Two equal half shafts, joined end to end at mid-width by a rigid keyed sleeve 70 mm long, spread a travel motor's torque to both sides of a pallet shuttle. Measured inward from the outer face of a half's own side wall, which is 447 mm from mid-width, two 25 x 52 x 15 bearings lie from −14 to 1 and from 31 to 46, with a 30 mm spacer tube between their inner rings. Two sprocket hubs fill 57.4 to 113.4. One half also has a flanged bearing centred at 213.5, and the motor's sprocket hub from 248.2 to 276.2, with its chain at 272.6. That chain brings up to 115 N m and pulls with 3.8 kN; the next support is in the far wall, 642 from the flanged bearing. All bores are 25, and hubs use 8 mm keys. Bearings are slid on from the outer end, hubs from the inner one. Make 400 a year.

Parts slide on from both ends, so the shaft is a plain 25 bar without shoulders. C45 is ground to size along its whole length, then the ends and grooves are turned and the keyways milled. Two circlip grooves hold the bearing pair in place of shoulders.

The motor chain acts 59 from the flanged bearing. It bends the shaft with at most 3.8 x 59 x 583/642 = 204 N m. At the keyway the section modulus is about 1,250 mm³, so the stress reaches some 160 MPa, at peak pull only. Torsion adds less, but this is the place to watch in an endurance test.

One 50 keyway serves both side sprockets. Two of 25 serve the motor sprocket and the sleeve. Both halves get all three, so they are interchangeable. The shaft ends 0.5 short of mid-width, so the halves never touch in the sleeve.

CAD program (build123d, mm):

```python
"""Lane shaft. One half of the cross shaft. z counts outward from the side wall's outer face, so the brief's inward measures change sign here."""

from build123d import *

LEAD_IN = 0.5  # chamfer on shaft ends, shoulders and bores
KEYS = {10: (8, 5, 3.3), 8: (7, 4, 3.3), 6: (6, 3.5, 2.8)}  # DIN 6885 by width: height, depth in shaft, depth in hub
SHAFT_CLIPS = {25: (1.2, 23.9, 1.3, 3), 17: (1, 16.2, 1.1, 2.3), 12: (1, 11.5, 1.1, 1.8)}  # DIN 471: ring, groove, groove width, ring width
BEARINGS = {6205: (25, 52, 15, 33.6), 6305: (25, 62, 17, 36.6), 6206: (30, 62, 16, 40), 6208: (40, 80, 18, 52.6)}  # ISO 15: bore, outside, width, inner ring's shoulder
SPROCKET_T = 7.2
SPROCKET_L = 28
LANE_WHEEL = 130
AISLE_WHEEL = 110
SHAFT_D = 25
AXLE_KEY = (50, -87)
SHAFT_KEY = 25
CARTRIDGE_TO = 17
SPACER_L = 30
AISLE_CARTRIDGE = (-34, 37)
AXLE_BEARING = {LANE_WHEEL: 6205, AISLE_WHEEL: 6305}  # by wheel diameter; this shaft runs in the same size as the lane wheels
OUTER_SEAT = {LANE_WHEEL: CARTRIDGE_TO - 3, AISLE_WHEEL: AISLE_CARTRIDGE[1] - 2}  # outer face of the outer bearing
INNER_SEAT = {wheel: z - 2 * BEARINGS[AXLE_BEARING[wheel]][2] - SPACER_L for wheel, z in OUTER_SEAT.items()}
SIDE_Y = 447
MOTOR_Y = 140
REDUCER_SHAFT = (22, 10)
MOTOR_CHAIN = REDUCER_SHAFT[1] + SPROCKET_L - SPROCKET_T / 2  # from a reducer's face to its chain; the hub lies on the shoulder
COUPLING_L = 70


def stepped(start, *steps, inside=False):
    """(radius, z) along a shaft or bore of (diameter, end) steps, with a lead-in at each outside corner."""
    points, cut = [], LEAD_IN if inside else -LEAD_IN
    for k, (diameter, end) in enumerate(steps):
        r = diameter / 2
        before, after = (not 0 <= n < len(steps) or (steps[n][0] - diameter) * cut > 1.5 * LEAD_IN for n in (k - 1, k + 1))
        points += [(r + cut, start), (r, start + LEAD_IN)] if before else [(r, start)]
        points += [(r, end - LEAD_IN), (r + cut, end)] if after else [(r, end)]
        start = end
    return points


def half_section(outside, inside=None):
    """The sketch that is revolved for a turned piece."""
    with BuildSketch(Plane.XZ) as section:
        Polygon(*outside, *(inside or [(0, outside[0][1]), (0, outside[-1][1])])[::-1], align=None)
    return section.sketch


def key_seat(diameter, length, middle, width=8):
    """A closed keyway on the +x side of a shaft."""
    with BuildSketch(Plane((diameter / 2 - KEYS[width][1], 0, middle), x_dir=(0, 0, 1), z_dir=(1, 0, 0))) as seat:
        SlotOverall(length, width)
    extrude(seat.sketch, width, mode=Mode.SUBTRACT)


def clip_groove(diameter, z):
    """The groove of a DIN 471 circlip, from z up."""
    _, floor, width, _ = SHAFT_CLIPS[diameter]
    revolve(half_section([(diameter, z), (diameter, z + width)], [(floor / 2, z), (floor / 2, z + width)]), Axis.Z, mode=Mode.SUBTRACT)


INNER_GROOVE = {wheel: z - SHAFT_CLIPS[SHAFT_D][2] for wheel, z in INNER_SEAT.items()}
LANE_GROOVES = (INNER_GROOVE[LANE_WHEEL], OUTER_SEAT[LANE_WHEEL])
LANE_SHAFT = stepped(0.5 - SIDE_Y, (SHAFT_D, LANE_GROOVES[1] + 4))
HUB_MIDDLE = (SPROCKET_L - SPROCKET_T) / 2  # from a sprocket's teeth to its middle
MOTOR_KEY_Z, COUPLING_KEY_Z = MOTOR_Y + MOTOR_CHAIN + HUB_MIDDLE - SIDE_Y, COUPLING_L / 4 + 1 - SIDE_Y
LANE_SHAFT_KEYS = [AXLE_KEY, (SHAFT_KEY, MOTOR_KEY_Z), (SHAFT_KEY, COUPLING_KEY_Z)]

with BuildPart() as shaft:
    revolve(half_section(LANE_SHAFT), Axis.Z)
    for z in LANE_GROOVES:
        clip_groove(SHAFT_D, z)
    for key in LANE_SHAFT_KEYS:
        key_seat(SHAFT_D, *key)

result = shaft.part
```
